- Rear cover of an 80 mm square servo motor; it keeps water and dust off the encoder (IP55).
- Datum: the joint face to the housing, distances rearward.
- The housing offers a spigot 72 h7, 4.5 high, with an O-ring, and four M4 threads, 11.5 deep, at radius 40.15, from 59.8 degrees, every 90.
- The encoder inside is 57 across; its wires loop back to 29 and run at radius 31.
- A 6 mm lead leaves upward at 9. A plastic outlet, 22 across the motor by 12 along it, squeezes a rubber bush of 9 on the lead and on the cover. Its two M2.5 screws, set in thread lock, stand 16.4 apart and reach 4 deep.
- The whole cover may be 40 long.
- Quantity: 5,000 a year.

This is a thin, deep cup with few accurate faces, so it is die-cast in A380. Only the joint, its 72 register, the screw holes and the outlet's seat and lead hole are machined.

The cup is 33.5 long and 31 deep inside, which clears the wire loop by 2 mm. Behind the register its bore starts just under 71 and narrows with the core's draft.

Screws through the full length would need long shanks, so notches in the corners put their heads at 25. An M4 x 35 then reaches 10 mm into the housing, and the heads stay below the rear face. The screw lobes are cored from the front, which leaves 4 mm of metal under each head and avoids thick lumps.

The top slopes by its 0.8 degrees of draft, and the outlet's screws and bush want a seat square to them. A pocket of 23 x 13 is milled about 0.3 deep for the outlet, with a 6.5 hole for the lead. The wall there is over 4 mm thick, enough for the M2.5 threads. Their holes run through to the encoder, so the thread lock must also seal them.

CAD program (build123d, mm):

```python
"""Encoder cover. z runs rearward along the shaft from the motor's mounting face, and y is up; the joint face, the brief's datum, is at z = 156."""

import math
from build123d import *

FRAME = 80
RELIEF = 25.5
RELIEF_R = 6
LOBE_R = 2
COVER_Z = 156
END_Z = 189.5
PORT_X, PORT_Y = 34.7, 20.2
COVER_NOTCH_X, COVER_NOTCH_Y, COVER_SEAT_Z = 30.5, 16.2, 181
REGISTER_D = 72
SPIGOT_H = 4.5
REGISTER_DEPTH = SPIGOT_H + 0.5
ORING_RAMP, ORING_RAMP_L = 0.5, 0.9
STOCK = 0.5
CORE_DRAFT = 2
CLEAR = {2.5: 2.9, 3: 3.4, 4: 4.5, 5: 5.5, 6: 6.6}
LOBE_CORE_D = 5.5
COVER_DRAFT = 0.8
ROOM_D = 71
SIGNAL_W = 22
SIGNAL_L = 12
SIGNAL_Z = 165
SIGNAL_SCREW_X = 8.2
SIGNAL_SEAT_Y = 39.6


def pinwheel(x, y):
    return [(x, y), (-y, x), (-x, -y), (y, -x)]


def lean(height, angle):
    return abs(height) * math.tan(math.radians(angle))


def level(z):
    return Plane.XY.offset(z)


def top_side(y):
    """A plane on top of the motor: its x is the piece's -x, its y the piece's z."""
    return Plane(origin=(0, y, 0), x_dir=(-1, 0, 0), z_dir=(0, 1, 0))


TIE_PORTS, COVER_PORTS = pinwheel(PORT_X, PORT_Y), pinwheel(-PORT_X, PORT_Y)


def section(points, rounds=()):
    """A half section through the axis from (radius, z) points; rounds: (point number, radius)."""
    with BuildSketch(Plane.XZ) as sketch:
        with BuildLine():
            Polyline(*points, close=True)
        make_face()
        for k, radius in rounds:
            fillet(sketch.vertices().sort_by_distance((*points[k], 0))[0], radius)
    return sketch.sketch


def frame_outline(z):
    """The square with relieved corners that all sections of the motor share."""
    with BuildSketch(level(z)) as sketch:
        Rectangle(FRAME, FRAME)
        with GridLocations(FRAME, FRAME, 2, 2):
            RectangleRounded(FRAME - 2 * RELIEF, FRAME - 2 * RELIEF, RELIEF_R, mode=Mode.SUBTRACT)
        fillet([v for v in sketch.vertices() if max(abs(v.X), abs(v.Y)) > FRAME / 2 - 0.01], LOBE_R)
    return sketch.sketch


def register_cut(face_z, way):
    """What the lathe takes off a joint face and the bore that receives a spigot; way points into the piece."""
    r = REGISTER_D / 2
    steps = [(FRAME, 0), (r + ORING_RAMP, 0), (r, ORING_RAMP_L), (r, REGISTER_DEPTH), (0, REGISTER_DEPTH), (0, -2), (FRAME, -2)]
    return section([(x, face_z + way * h) for x, h in steps])


def circles(plane, places, d):
    with BuildSketch(plane) as sketch:
        with Locations(*places):
            Circle(d / 2)
    return sketch.sketch


def encoder_cover_casting():
    front, floor, room = COVER_Z - STOCK, END_Z - 2.5, ROOM_D / 2
    with BuildPart() as part:
        extrude(frame_outline(front), END_Z - front, taper=COVER_DRAFT)
        fillet(part.edges().group_by(Axis.Z)[-1], 0.8)
        revolve(section([(0, front), (room, front), (room - lean(COVER_SEAT_Z - 2.5 - front, 1.8), COVER_SEAT_Z - 2.5), (room - 3, COVER_SEAT_Z + 0.5), (room - 3.4, floor), (0, floor)], [(2, 2), (3, 2), (4, 2)]), Axis.Z, mode=Mode.SUBTRACT)
        with BuildSketch(level(COVER_SEAT_Z)):
            for k in range(4):
                with Locations(Rot(0, 0, 90 * k) * Pos(-COVER_NOTCH_X - 10, COVER_NOTCH_Y + 10)):
                    RectangleRounded(20, 20, 4)
        extrude(amount=END_Z - COVER_SEAT_Z + 1, taper=-CORE_DRAFT, mode=Mode.SUBTRACT)
        extrude(circles(level(front), TIE_PORTS, LOBE_CORE_D + 0.9), END_Z - 4 - front, taper=1.8, mode=Mode.SUBTRACT)
        extrude(circles(level(front), COVER_PORTS, LOBE_CORE_D + 0.5), COVER_SEAT_Z - 4 - front, taper=1.8, mode=Mode.SUBTRACT)
    return part.part


SIGNAL_HOLE_D = 6.5

with BuildPart() as part:
    add(encoder_cover_casting())
    revolve(register_cut(COVER_Z, 1), Axis.Z, mode=Mode.SUBTRACT)
    extrude(circles(level(COVER_SEAT_Z), COVER_PORTS, CLEAR[4]), -6, mode=Mode.SUBTRACT)
    with BuildSketch(top_side(SIGNAL_SEAT_Y)):
        with Locations((0, SIGNAL_Z)):
            RectangleRounded(SIGNAL_W + 1, SIGNAL_L + 1, 2.2)
    extrude(amount=1, mode=Mode.SUBTRACT)
    extrude(circles(top_side(SIGNAL_SEAT_Y), [(0, SIGNAL_Z)], SIGNAL_HOLE_D), -8, mode=Mode.SUBTRACT)
    extrude(circles(top_side(SIGNAL_SEAT_Y), [(SIGNAL_SCREW_X, SIGNAL_Z), (-SIGNAL_SCREW_X, SIGNAL_Z)], 2.5), -8, mode=Mode.SUBTRACT)

result = part.part
```
